A 30 mm pin wheel in a carrier tape's index holes counts the tape's travel, and this part holds the wheel's encoder, 19.96 mm in diameter and 16 mm long, with its axis square to the tape and 13.2 mm above the flat top of the rail, and its front 6.7 mm behind the line of holes. It lies on the rail by weight alone and swings up by about 6° when a tape's end lifts the pins, on a 3 mm hinge pin parallel to the tape, 26.9 mm behind the holes and 4.5 mm above the rail, which stands out 4 mm from each side of a fixed lug 16 mm wide. It also carries a sheet cover, 33.58 mm wide inside, whose inside reaches 30.5 mm behind the holes and 41 mm above the rail; 120 are built a year, for a clean, dry room.

The depth of the pins in the tape depends on one height, from the rail to the encoder's axis. The holder's flat underside therefore rests directly on the rail, with the 20 mm encoder seat bored 13.2 mm above it; the wheel's tips then reach 1.8 mm below the rail's top.

It is milled from 6061 bar, as 120 a year pay for no casting pattern. The block is 16 mm deep and supports the encoder over its full length. Its height of 31 mm leaves 7.8 mm above the seat for the M3 screw that clamps the encoder. Left solid, it weighs about 12 cm³ × 2.7 = 32 g, which helps to keep the pins down.

Two ears straddle the hinge lug with 0.05 mm on each side, so the holder can slide by only 0.1 mm along the tape. Their eyes are 3.07 mm, free on the 3 mm pin. Over the 24 mm across the ears this play also lets the holder turn a little, which moves the wheel by 0.07 / 24 × 26.9 = 0.08 mm each way. In all the wheel can shift by about 0.26 mm along the tape, which is little beside the 4 mm from hole to hole. The sides are 33.58 mm apart to fit the cover, and each has an M3 thread for it.

The part in OpenSCAD (millimetres):

```openscad
// Counter holder. x runs along the tape, z = 0 is the rail's top,
// and the line of index holes lies at y = -1.3.

$fn = 96;
eps = 0.01;

LEAD_IN = 0.4;

THIN = 1.21;
COUNTER_HALF = 18;
// the counter lies on the rail by its weight, and rides up over a tape's end
HINGE_Y = -28.2;
HINGE_Z = 4.5;
HINGE_W = 6;
HINGE_PIN_D = 3;
HINGE_PIN_L = 24;
HINGE_LUG_HALF = 8;
HINGE_EYE_D = HINGE_PIN_D + 0.07;
WHEEL_Z = 13.2;
ENCODER_Y = -8;
ENCODER_D = 20;
ENCODER_L = 16;

SCREW_D = 3;
PITCH = 0.5;
ENCODER_SCREW_Z = WHEEL_Z + 16;
ENCODER_SCREW_DEPTH = 8;
HOOD_SCREW_L = 5;
HOOD_SCREW_Z = 26;

HEIGHT = 31;
inside = 2 * (COUNTER_HALF - THIN);
back = ENCODER_Y - ENCODER_L;

// A reamed or bored hole up from z = 0, with a lead-in at its mouth.
module fit_bore(d, length) {
    rotate_extrude()
        polygon([
            [0, -eps],
            [d / 2 + LEAD_IN + eps, -eps],
            [d / 2, LEAD_IN],
            [d / 2, length + eps],
            [0, length + eps]
        ]);
}

// A blind tapped hole up from z = 0, spare pitches past the screw
// with the tap drill two more, and the drill's point.
module tapped(d, length, spare = 2) {
    thread = length + spare * PITCH;
    drill_d = d - PITCH;
    drill = thread + 2 * PITCH;
    rotate_extrude()
        polygon([
            [0, 0],
            [d / 2, 0],
            [d / 2, thread],
            [drill_d / 2, thread],
            [drill_d / 2, drill],
            [0, drill + 0.3 * drill_d]
        ]);
}

module body() {
    difference() {
        translate([-inside / 2, back, 0])
            cube([inside, ENCODER_L, HEIGHT]);
        translate([0, ENCODER_Y, WHEEL_Z])
            rotate([90, 0, 0])
                fit_bore(ENCODER_D, ENCODER_L);
    }
}

module ears() {
    inner = HINGE_LUG_HALF + 0.05;
    outer = HINGE_PIN_L / 2;
    translate([0, back, 0])
        rotate([90, 0, 0])
            linear_extrude(back - HINGE_Y + HINGE_W / 2)
                for (x = [-outer, inner])
                    translate([x, HINGE_Z - HINGE_W / 2])
                        square([outer - inner, HINGE_W]);
}

difference() {
    // the ears stand on the back face and cover the rim of the encoder's bore
    union() {
        body();
        ears();
    }

    // hinge pin
    translate([0, HINGE_Y, HINGE_Z])
        rotate([0, 90, 0])
            cylinder(d = HINGE_EYE_D, h = HINGE_PIN_L + 2 * eps, center = true);

    // encoder's grub screw
    translate([0, ENCODER_Y - 6, ENCODER_SCREW_Z - ENCODER_SCREW_DEPTH])
        cylinder(d = SCREW_D, h = ENCODER_SCREW_DEPTH + 6);

    // hood screws
    for (s = [-1, 1])
        translate([s * COUNTER_HALF, ENCODER_Y - 8, HOOD_SCREW_Z])
            rotate([0, -s * 90, 0])
                tapped(SCREW_D, HOOD_SCREW_L);
}
```
